At the top of a model globe's axle, a small head of brackets sits on a shoulder and has to be held down, and the axle's end covered. The axle ends in an M2 thread that stands 2.5 mm out of the head's flat top, which is about 6 mm wide there. The head is already kept from turning. Fingers tighten and remove the piece, and it is in full view; a wire sweeps over it, so it should stay under 10 mm tall. The need is 200 a year.

This is a thumb nut with a closed top. I turn it from 5 mm brass bar, which gives a bright visible end and a clean small thread.

The foot is 4.8 mm across, so it bears on the head without overhanging it, and leaves 1.4 mm of wall round the M2 thread. Its first 1.3 mm is knurled for the fingers. Above that the shape draws in to a 4 mm neck and closes in a rounded tip, 5.6 mm high in all.

The hole is 3.8 mm deep. The axle enters 2.5 mm, so 1.3 mm stays free for the tap's lead and the nut always tightens on the head before it meets the axle's end. That leaves 1.8 mm of brass over the hole at the centre.

The model, in CadQuery:

```python
"""Finial."""

import cadquery as cq

# Half section of (radius, z) points, revolved about z
finial = (
    cq.Workplane("XZ")
    .moveTo(0, 0)
    .lineTo(2.4, 0)
    .lineTo(2.4, 1.3)
    .lineTo(2, 1.9)
    .radiusArc((2.2, 3.4), -2.2)
    .radiusArc((0, 5.6), -2.2)
    .close()
    .revolve(360, (0, 0), (0, 1))
)

finial = finial.cut(cq.Workplane("XY").circle(2 / 2).extrude(3.8))

result = finial
```
